On the rear end of a servo motor's shaft sits a small hub that carries the encoder's glass disc. Datum is the shaft's end, positive rearward.

The shaft is 8 across there, with an M3 thread in its end. A 3 x 6 shim, 0.5 thick on average, lies between shaft and hub and sets the height. The disc is 30 x 10 x 1 and its front face belongs at +4.0. Behind it goes a ring magnet, 14 x 10 x 1. Both are glued, and the disc is shifted under a camera until its track runs true within 0.005. A circuit board starts at +7.1, and the detector on its front reaches to +5.5, from radius 10 outward; it needs a gap of 0.5 to the disc. The hub passes through a 13 hole between -1.2 and +0.4, and an LED in its collar stands beside it from radius 8.4 outward. Speed is up to 5,000 rpm. 120,000 a year.

Everything is round and the fits are fine, so the hub is turned from 6061 bar, light on the shaft's end.

The body is 12 across, which clears the 13 hole by 0.5 a side. Its 8 bore reaches 4.5 mm over the shaft and centres it. A web, 1.5 thick, rests on the shim, and the M3 screw pulls it down; the screw's head sinks into a 6 mm counterbore, so it stays below the hub's end at +6.0 and clear of the board.

The disc rests on a flange 16 across and 1.5 thick, at +4.0. That is wide enough for a sound glue joint, and its radius of 8 stays inside the LED. The spigot above is 9.9, so the disc can move 0.05 each way while it is being centred. It is 2 long, for the disc and the magnet together.

The model, in CadQuery:

```python
"""Encoder hub.

z = 0 is the hub's front end, 4.5 in front of the shaft's end, and z runs rearward. STUB_END and CODE_HUB_Z are measured from the motor's mounting face.
"""

import cadquery as cq

STUB_D = 8
STUB_END = 107.8
CODE_HUB_Z, CODE_HUB_D, CODE_HUB_L, CODE_HUB_WEB, CODE_FLANGE = 103.3, 12, 10.5, 1.5, (16, 7, 8.5)
SHIM = (3.05, 6, 0.5)  # chosen from 0.1 to 0.9 in steps of 0.05, to put the disc 0.5 under the detector
CODE_DISC_BORE = 10
CLEARANCE = {2: 2.2, 2.5: 2.8, 3: 3.4}

CODE_HUB_OUTSIDE = [(CODE_HUB_D / 2 - 0.3, 0), (CODE_HUB_D / 2, 0.3), (CODE_HUB_D / 2, CODE_FLANGE[1]), (CODE_FLANGE[0] / 2, CODE_FLANGE[1]), (CODE_FLANGE[0] / 2, CODE_FLANGE[2]),
                    (CODE_DISC_BORE / 2 - 0.05, CODE_FLANGE[2]), (CODE_DISC_BORE / 2 - 0.05, CODE_HUB_L - 0.3), (CODE_DISC_BORE / 2 - 0.35, CODE_HUB_L)]
CODE_HUB_SEAT, CODE_HUB_HEAD = STUB_END + SHIM[2] - CODE_HUB_Z, 6

head = CODE_HUB_SEAT + CODE_HUB_WEB
hub = (
    cq.Workplane("XZ")
    .polyline([*CODE_HUB_OUTSIDE, (CODE_HUB_HEAD / 2, CODE_HUB_L), (CODE_HUB_HEAD / 2, head), (CLEARANCE[3] / 2, head), (CLEARANCE[3] / 2, CODE_HUB_SEAT),
               (STUB_D / 2, CODE_HUB_SEAT), (STUB_D / 2, 0.3), (STUB_D / 2 + 0.3, 0)])
    .close()
    .revolve(360, (0, 0), (0, 1))
)

result = hub
```
